- Joins the lid of an outdoor electrics box to the stay that holds the lid open.
- Datum: the lid's underside, and the upright plane against which the stay's pivot bush sits.
- Pivot axis: 18.5 mm below the lid, square to that plane. The bush has a collar 18 mm across and 5.3 mm thick, with an M5 screw through it. The stay, 1.9 mm thick, swings outboard of the collar.
- The lid's foam seal begins 9.8 mm outboard of the plane. Inboard there is free room.
- Load: up to 200 N from the stay, when a gust catches the open lid.
- The lid is 1.9 mm aluminium and must stay rain-tight.
- One per robot, 120 a year.

Outboard the seal leaves only 9.8 mm, so the fixing tab has to turn inboard. That makes the part a simple angle, cut from 1.9 mm 304 stainless and bent once. Stainless needs no coating that the bush would rub off.

The hanging leg takes the pivot in a 5.5 mm hole, 18.5 mm down. It ends 10 mm below the hole's centre, just enough to back the whole 18 mm collar, and its corners are rounded to 16 mm.

The stay pulls about 20 mm outboard of the tab's two rivets, which stand 14 mm inboard of the plane. Taken straight away from the lid, 200 N bends the tab there with 4.1 N m. On the 37.6 mm left beside the holes this is 181 MPa, against a yield above 200, so there is little to spare.

The tab is 23 mm deep and has two 4.2 mm holes, 30 mm apart, for closed-end rivets, which keep the lid tight.

The part in CadQuery (millimetres):

```python
"""Stay lug, drawn upside down: z runs down from the lid's underside, y inboard from the plane that the bush sits against."""

import cadquery as cq

THIN = 1.9
BEND_R = {THIN: 2}
CLEAR = {5: 5.5}  # screw clearance holes
RIVET_HOLE = 4.2
BOX_H = 260
LID_GAP = 3.5
STAY_LID = (44, 245)
STAY_LUG_W = 46
STAY_RIVET_PITCH = 30

SIDES = (-1, 1)


def make_stay_lug():
    drop = BOX_H + LID_GAP - STAY_LID[1]
    height = drop + 10
    part = (
        cq.Workplane("YZ")
        .polyline([(0, 0), (23, 0), (23, THIN), (THIN, THIN), (THIN, height), (0, height)])
        .close()
        .extrude(STAY_LUG_W / 2, both=True)
    )
    part = part.edges("|X and <Y and <Z").fillet(BEND_R[THIN] + THIN)
    part = part.edges(cq.selectors.NearestToPointSelector((0, THIN, THIN))).fillet(BEND_R[THIN])
    part = part.edges("|Z and >Y").fillet(3)
    part = part.edges("|Y and >Z").fillet(16)

    rivets = (
        cq.Workplane("XY")
        .pushPoints([(k * STAY_RIVET_PITCH / 2, 14) for k in SIDES])
        .circle(RIVET_HOLE / 2)
        .extrude(THIN)
    )
    screw = cq.Workplane("XZ").center(0, drop).circle(CLEAR[5] / 2).extrude(-THIN)
    return part.cut(rivets).cut(screw)


result = make_stay_lug()
```
